Hinge pin wanted for the waist joint of a worn back support: 600 a year, outdoors, no grease.

Positions are along the pin, outward positive, from the plane of the rope that loads the joint. A fixed bracket has a 12 mm bore from -17 to 3.8 mm and an M4 set screw that comes in at -11 mm. A link straddles it and turns 40° on two PTFE-lined bushes of 12 mm bore, one from 4 to 11 mm, the other from -24 to -17 mm. The link's outer face is at 11 mm. The pin goes in from outside, and must stay put while the link turns.

Rope, thigh pad and seat belt load the joint with up to 3,100 N. The pad's offset adds a tilt, so the worst bush carries about 3,300 N. Expect 100,000 movements a year for five years.

Lined bushes last only on a hard, smooth pin, and rain rules out plain steel. So this is 420 stainless, turned, hardened to 48 HRC, ground and passivated.

Strength doesn't decide the diameter. In 12 mm, 3,300 N is 29 MPa of shear at one cheek. The bush sees 3,300 / (12 × 7) = 39 MPa.

The shank is ground to 11.975 mm for a running fit in the bushes. It reaches from the inner bush's end at -24 mm to the head, and a slim taper at its tip leads it through both bushes and the bracket.

At -11 mm a groove 4.5 mm wide and 0.5 mm deep takes the set screw. The screw locks the pin to the bracket, and any burr that it raises stays below the ground surface, so the pin can be drawn out again.

An 18 mm head, 2 mm thick, stands 0.5 mm off the link's face, so the link turns without rubbing.

The part in FreeCAD (millimetres):

```python
"""Waist pin."""

import FreeCAD as App
import Part
from FreeCAD import Vector

hip_x = 230  # the rope's plane
link_thick = 22
tongue_faces = (213, 225)
waist_pin_d = 12
pin_play = 0.025  # f7
waist_bush = (14, 7, 20, 1)  # outside, length, flange, its thickness
waist_head = (18, 2)
side_gap = 0.5

half_link = link_thick / 2
tongue_z = [x - hip_x for x in tongue_faces]
cheek_z = half_link - waist_bush[1] + waist_bush[3]  # the inside of the link's outer cheek
waist_groove = (11, 4.5, sum(tongue_z) / 2)  # for the set screw: root, width, place
lap_z = tongue_z[0] - waist_bush[3]  # the inside of the link's inner cheek
ear_z = lap_z - half_link + cheek_z
waist_head_z, waist_pin_r = half_link + side_gap, (waist_pin_d - pin_play) / 2
head_r, head_top = waist_head[0] / 2, waist_head_z + waist_head[1]

# the shank with its lead-in, and the head with its chamfer
pin = Part.makeCone(waist_pin_r - 0.5, waist_pin_r, 1, Vector(0, 0, ear_z)).multiFuse([
    Part.makeCylinder(waist_pin_r, waist_head_z - ear_z - 1, Vector(0, 0, ear_z + 1)),
    Part.makeCylinder(head_r, waist_head[1] - 0.5, Vector(0, 0, waist_head_z)),
    Part.makeCone(head_r, head_r - 0.5, 0.5, Vector(0, 0, head_top - 0.5)),
]).removeSplitter()

# the fillet under the head
neck = [e for e in pin.Edges
        if isinstance(e.Curve, Part.Circle)
        and abs(e.Curve.Radius - waist_pin_r) < 1e-4
        and abs(e.CenterOfMass.z - waist_head_z) < 1e-4]
pin = pin.makeFillet(side_gap, neck)

# the groove
groove_base = Vector(0, 0, waist_groove[2] - waist_groove[1] / 2)
groove = Part.makeCylinder(waist_groove[0] / 2 + 2, waist_groove[1], groove_base).cut(
    Part.makeCylinder(waist_groove[0] / 2, waist_groove[1], groove_base))
pin = pin.cut(groove)

result = pin
Part.show(result)
```
